In a robot joint, this fixed ring ties the arm's link to the output bearing and to the gear's stationary steel brim, and passes 28 N m between brim and link with at most 0.01 mm of play. Heights run forward from the brim's face: the bearing's outer ring (61 mm outside, 56 bore, 5 wide) ends at 7.7 mm and is pushed forward by a 61 mm ring behind it; ahead sits a lip seal, 60 mm across and 4 wide, on a 53 mm turning track; a turning flange begins at 15.3, and the link lands on the front with eight M2.5 screws from 0°, 45° apart on a 65 mm circle. The brim, 2.5 thick, has three radial slots 2.505 wide at 30°, 150° and 270°, and eight 2.2 mm holes 15° either side of 0°, 90°, 180° and 270°, all on a 65.5 mm circle, with M2 threads 3.6 deep behind; make 1,000 a year, within 80 mm diameter.

The bearing seat governs, so I turn the ring from 6061-T6 tube and cut the 61.015 mm seat first. A lip of 57 mm bore and 2.2 mm thickness stops the bearing at 7.7 mm and gives the seal its floor at 9.9 mm. The front face is at 14 mm, 1.3 mm short of the flange.

For the torque I press three 2.5 mm pins into the back, standing 2.3 mm into the brim's slots. Each takes 28 / 0.03275 / 3 = 285 N, or 35 MPa on average over the 3.25 mm that the chamfers of pin and hole leave of its 3.7 mm of grip. But the brim pushes about 1.15 mm outside the ring, and that lever raises the pressure at the hole's mouth to about 230 MPa; 6061-T6 yields at about 275, so it holds. Their holes are placed from the bearing seat, each within a zone of 0.02 mm.

Eight M2 × 16 screws pass through to the threads behind, with 3 mm of engagement. Their heads sink 1.5 mm below the link's face. A closed 4.2 mm counterbore would leave 0.15 mm of outer wall at 70 mm diameter, so the seats are open notches. Towards the seal 0.65 mm is left, and 0.35 mm at the chamfer.

The part in FreeCAD (millimetres):

```python
"""Front housing."""

import math
import FreeCAD as App
import Part
from FreeCAD import Vector

BODY_D = 70
COVER_H = 11
SKIRT_H, RIM_H = 4.7, 4.6  # two steps of a plate further back; each Z_ height runs from the joint's back face, the part's own heights from the brim's face
HOUSING_H = 14.8
BRIM_H = 2.5
FRONT_H = 14
Z_PLATE = COVER_H
Z_HOUSING = Z_PLATE + SKIRT_H + RIM_H
Z_BRIM = Z_HOUSING + HOUSING_H
Z_FRONT = Z_BRIM + BRIM_H
EDGE, LEAD = 0.2, 0.3  # a broken edge; the lead-in of a seat or spigot
SLIP = 0.015
PITCH = {2: 0.4, 2.5: 0.45, 3: 0.5}
M2_CLEAR = 2.2
M2_BORE = 4.2
PIN_D = 2.5
PIN_HOLE, PIN_DRILL = PIN_D - 0.02, 2.35  # reamed tight
PIN_ANGLES = [0, 90, 180, 270]
SCREW_ANGLES = [a + side for a in PIN_ANGLES for side in (-15, 15)]  # the eight M2 screws, 15° either side of each quarter
MOUNT_PCD, MOUNT_ANGLES = 65, range(0, 360, 45)
MOUNT_DEPTH = 6
RIM_PCD = 65.5
BRIM_PIN_L, BRIM_PIN_PROUD, BRIM_PIN_ANGLES = 6, 2.3, range(30, 360, 120)  # they centre the gear's brim and hold it against turning
BRIM_PIN_DEPTH = BRIM_PIN_L - BRIM_PIN_PROUD + 0.2
FRONT_NOTCH_H = 3.5
OUTPUT_SEAL = (53, 60, 4)
Z_OUTPUT_SEAL = Z_FRONT + FRONT_H - OUTPUT_SEAL[2] - 0.1
ROLLER = (50, 61, 5)
Z_ROLLER = 40.3
ROLLER_LIP_D = 57  # shoulders against the outer ring
UP, DOWN = Vector(0, 0, 1), Vector(0, 0, -1)


def polar(r, angles, z):
    return [Vector(r * math.cos(math.radians(a)), r * math.sin(math.radians(a)), z) for a in angles]


def corners(profile):
    """The points (r, z) of a turned profile, whose rows are (diameter, z) or (diameter, z, chamfer)."""
    points, out = [Vector(row[0] / 2, 0, row[1]) for row in profile], []
    for k, (row, p) in enumerate(zip(profile, points)):
        beside = (points[k - 1], points[(k + 1) % len(points)])
        out.append([p + (q - p).normalize() * row[2] for q in beside] if len(row) > 2 else [p])
    return out


def section(profile):
    points = [p for corner in corners(profile) for p in corner]
    return Part.Face(Part.makePolygon(points + [points[0]]))


def countersunk(d, sink, depth, p, direction):
    """A blind hole whose mouth is broken at 45°."""
    return [Part.makeCylinder(d / 2, depth, p, direction),
            Part.makeCone(d / 2 + sink, d / 2, sink, p, direction)]


def tapped(d, depth, p, direction):
    """Blind threads, drilled three pitches deeper."""
    drill = Part.makeCylinder((d - PITCH[d]) / 2, depth + 3 * PITCH[d], p, direction)
    return countersunk(d, 0.1, depth, p, direction) + [drill]


def notches(z, depth):
    """The open seats of the eight screws on a rim."""
    r, half = RIM_PCD / 2, M2_BORE / 2
    arc = Part.Arc(Vector(r, half, z), Vector(r - half, 0, z), Vector(r, -half, z)).toShape()
    sides = Part.makePolygon([Vector(r, -half, z), Vector(r + M2_BORE, -half, z),
                              Vector(r + M2_BORE, half, z), Vector(r, half, z)])
    seat = Part.Face(Part.Wire([arc] + sides.Edges)).extrude(DOWN * depth)
    return [seat.rotated(Vector(0, 0, 0), UP, a) for a in SCREW_ANGLES]


ROLLER_TOP, SEAL_FLOOR = Z_ROLLER + ROLLER[2] - Z_FRONT, Z_OUTPUT_SEAL - Z_FRONT
FRONT = {
    "rim low": (BODY_D, 0, 0.1), "rim top": (BODY_D, FRONT_H, LEAD),
    "seal mouth": (OUTPUT_SEAL[1], FRONT_H, LEAD), "seal floor": (OUTPUT_SEAL[1], SEAL_FLOOR),
    "lip top": (ROLLER_LIP_D, SEAL_FLOOR, EDGE), "lip low": (ROLLER_LIP_D, ROLLER_TOP, EDGE),
    "seat floor": (ROLLER[1] + SLIP, ROLLER_TOP), "seat mouth": (ROLLER[1] + SLIP, 0, LEAD)}

front = section([*FRONT.values()]).revolve(Vector(0, 0, 0), UP, 360)
front = front.cut(notches(FRONT_H, FRONT_NOTCH_H))

holes = []
for p in polar(RIM_PCD / 2, SCREW_ANGLES, FRONT_H):
    holes.append(Part.makeCylinder(M2_CLEAR / 2, FRONT_H, p, DOWN))
for p in polar(MOUNT_PCD / 2, MOUNT_ANGLES, FRONT_H):  # M2.5 for the fixed link
    holes += tapped(2.5, MOUNT_DEPTH, p, DOWN)
for p in polar(RIM_PCD / 2, BRIM_PIN_ANGLES, 0):
    holes += countersunk(PIN_HOLE, EDGE, BRIM_PIN_DEPTH, p, UP)
    holes.append(Part.makeCylinder(PIN_DRILL / 2, BRIM_PIN_DEPTH + 0.5, p, UP))
front = front.cut(holes).removeSplitter()

result = front
Part.show(result)
```
